- Carries a Ø160 mm pressure hull in an underwater vehicle's frame. Two per vehicle, 200 a year.
- Datum: the hull's axis. All x are either side of it.
- Below: the frame's deck, top face 34 mm under the axis, open to x = 84 mm, with clearance holes for M5 at x = 103.
- Above: a strap that closes over the hull, starts 1 mm over the axis and has M5 screws at x = 103.
- Underneath: the outer shell is held by M4 screws at x = 32, 87 mm under the axis. Ballast plates 40 mm wide hang on M4 studs at x = 12, 91 mm under the axis.
- No screw or stud may ever reach the hull.
- When the vehicle is lifted with its tools, up to 410 N passes from strap to deck through one of these.
- Sea water, next to other aluminium, with screws, studs and ballast plates of stainless steel.
- The deck's screws also bond the part to the earth of the vehicle's 400 V supply and to its zinc anodes.

All the interfaces lie in one plane across the hull, so this is a profile cut from 10 mm 6061-T6 plate. The laser gives the outline, the seat is milled to the tube's 80 mm radius, and the part is anodised. The two M5 threads for the deck's screws are masked from the coating, since the earth and the anodes reach the part through them.

Shoulders from x = 79 to 113 rest on the deck, and the belly hangs through its opening. The top faces end level with the axis. The strap starts 1 mm higher, so its screws pull it onto the tube before the two can meet.

The load hardly matters: 205 N a side, over about 115 mm² beside the thread, is under 2 MPa. The thickness comes from the screws, since an M5 thread in a 10 mm edge leaves 2.5 mm on each side.

At the keel there are 11 mm of metal. The stud and shell threads are blind, and their drills stop about 2 mm short of the seat. Each shoulder has an 11 × 20 mm window.

The model, in FreeCAD:

```python
"""Cradle."""

import FreeCAD as App
import Part
from FreeCAD import Vector

PITCH = {2.5: 0.45, 3: 0.5, 4: 0.7, 5: 0.8, 6: 1, 8: 1.25, 10: 1.5, 12: 1.75, 14: 2, 16: 2}  # ISO metric coarse
TAP_DRILL = {2.5: 2.05, 3: 2.5, 4: 3.3, 5: 4.2, 6: 5, 8: 6.8, 10: 8.5, 12: 10.2, 14: 12, 16: 14}
Y = Vector(0, 1, 0)
Z = Vector(0, 0, 1)
SIDES = (1, -1)


def drill_depth(d, depth):
    """A blind thread is drilled three pitches deeper."""
    return depth + 3 * PITCH[d]


def drill(part, holes):
    """Cuts these blind tapped holes into the part. Holes: at, along, d, depth."""
    for at, along, d, depth in holes:
        part = part.cut(Part.makeCylinder(d / 2, depth, at, along))
        part = part.cut(Part.makeCylinder(TAP_DRILL[d] / 2, drill_depth(d, depth), at, along))
    return part


def both_sides(half):
    return [*half, *((-p[0], p[1]) for p in reversed(half))]


def upright_edges(shape):
    return [e for e in shape.Edges if e.BoundBox.ZLength > 1]


DECK_Z = 151
TUBE_Z = 185
TUBE_D = 160
SADDLE_T = 10
SADDLE_BOLT_X = 103
SADDLE_HALF = 113
SADDLE_GAP = 1
CRADLE_FOOT = 98
CRADLE_NECK = 79
BELLY_SCREW_X = 32
TRIM_STUD_X = 12
TRIM_STUD_GRIP = 6
TRIM_SEAT = 94


def saddle_plate(half, windows, thickness):
    """A plate across the tube, drawn flat with the tube's axis at its origin. Windows: x, z, width, height."""
    points = [Vector(x, z - TUBE_Z, -thickness / 2) for x, z in both_sides(half)]
    plate = Part.Face(Part.makePolygon(points + points[:1])).extrude(Z * thickness)
    plate = plate.makeFillet(4.5, [e for e in upright_edges(plate) if abs(e.CenterOfMass.y) > SADDLE_GAP])
    plate = plate.cut(Part.makeCylinder(TUBE_D / 2, thickness + 2, Vector(0, 0, -thickness / 2 - 1)))
    for x, z, width, height in windows:
        for s in SIDES:
            corner = Vector(s * x - width / 2, z - TUBE_Z - height / 2, -thickness / 2 - 1)
            window = Part.makeBox(width, height, thickness + 2, corner)
            plate = plate.cut(window.makeFillet(4.5, upright_edges(window)))
    return plate


def cradle_holes():
    return ([(Vector(s * SADDLE_BOLT_X, z - TUBE_Z, 0), way, 5, 12.5) for s in SIDES for z, way in ((TUBE_Z, Y * -1), (DECK_Z, Y))]
            + [(Vector(s * BELLY_SCREW_X, CRADLE_FOOT - TUBE_Z, 0), Y, 4, 9) for s in SIDES]
            + [(Vector(s * TRIM_STUD_X, TRIM_SEAT - TUBE_Z, 0), Y, 4, TRIM_STUD_GRIP + 1.2) for s in SIDES])


def cradle_plate():
    return saddle_plate([(18, TRIM_SEAT), (23, CRADLE_FOOT), (39, CRADLE_FOOT), (49, 112), (CRADLE_NECK, 141), (CRADLE_NECK, DECK_Z), (SADDLE_HALF, DECK_Z), (SADDLE_HALF, TUBE_Z)],
                        [(91, 168, 11, 20)], SADDLE_T)


result = drill(cradle_plate(), cradle_holes())
Part.show(result)
```
